Two leaning steel posts form the back of a robot's torso frame; this part ties them together and takes the brackets that hold the arms and the waist cover. The posts are 20 mm square with 2 mm walls and corners rounded by 3 mm, with centres 110 mm either side of the middle and rear faces in one plane. Measured up the posts from the waist bracket's row, that bracket needs M4 threads at (±60, 0), and the arm brackets need M6 threads at (±84, 112) and (±84, 399). A screwdriver must reach screws further forward at (±50, 47), (±50, 147), (±83, 215) and (±83, 295). Someone may hang on one arm with 200 N, 260 mm from the middle. It is welded in place, 1,000 times a year.

The screwdriver's path decides the shape: a ladder with three crossbars at the thread rows and open between. The bars are 30 mm high, and the openings are 194 mm wide, so all eight screws can be reached.

It is 4 mm S235, cut by laser and powder coated with the frame. At 228 x 429 mm it covers 14 mm of each post and leaves 6 mm of the post's face for a fillet weld. Only 3 mm of that is flat before the corner rounds off, so the weld's leg is 3 mm.

Hanging on an arm gives 200 N x 260 mm = 52 N m. The M6 screws stand in two columns 168 mm apart, and take it with about 155 N each. The 200 N itself adds 50 N to each screw on the loaded side, which makes about 205 N there. The M6 points are only 16 mm from the posts, so little of that bends the bars. Four millimetres hold few M6 threads, so those holes are 8.7 mm for clinch nuts; the lightly loaded M4 holes are tapped in the sheet.

The model, in FreeCAD:

```python
"""Rear plate. X runs across from the middle and Y up the posts; the waist bracket's row is at Y = 205."""

import FreeCAD as App
import Part
from FreeCAD import Vector

SIDES = (1, -1)  # left, right


def across(*points):
    return [(side * x, y) for x, y in points for side in SIDES]


PANEL_SCREWS = across((84, 604), (84, 317))
WAIST_TABS = across((60, 205))
CLINCH_M6 = (8.7, 11, 4, 0.9)
FRAME_T = 4
FRAME_Y = 110


def rounded_plate(width, low, high, radius):
    """A plate centred on X = 0, from Y = low to high, with rounded corners."""
    box = Part.makeBox(width, high - low, FRAME_T, Vector(-width / 2, low, 0))
    corners = [e for e in box.Edges if e.BoundBox.ZLength > FRAME_T / 2]
    return box.makeFillet(radius, corners)


def circles(points, d):
    """Cutters for holes through the plate."""
    return [Part.makeCylinder(d / 2, FRAME_T, Vector(x, y, 0)) for x, y in points]


bars = sorted({v for _, v in PANEL_SCREWS + WAIST_TABS})
plate = rounded_plate(2 * FRAME_Y + 8, bars[0] - 15, bars[-1] + 15, 8)
cutters = []
for low, high in zip(bars, bars[1:]):
    cutters.append(rounded_plate(2 * FRAME_Y - 26, low + 15, high - 15, 8))
cutters += circles(PANEL_SCREWS, CLINCH_M6[0])
cutters += circles(WAIST_TABS, 4)

result = plate.cut(cutters)
Part.show(result)
```
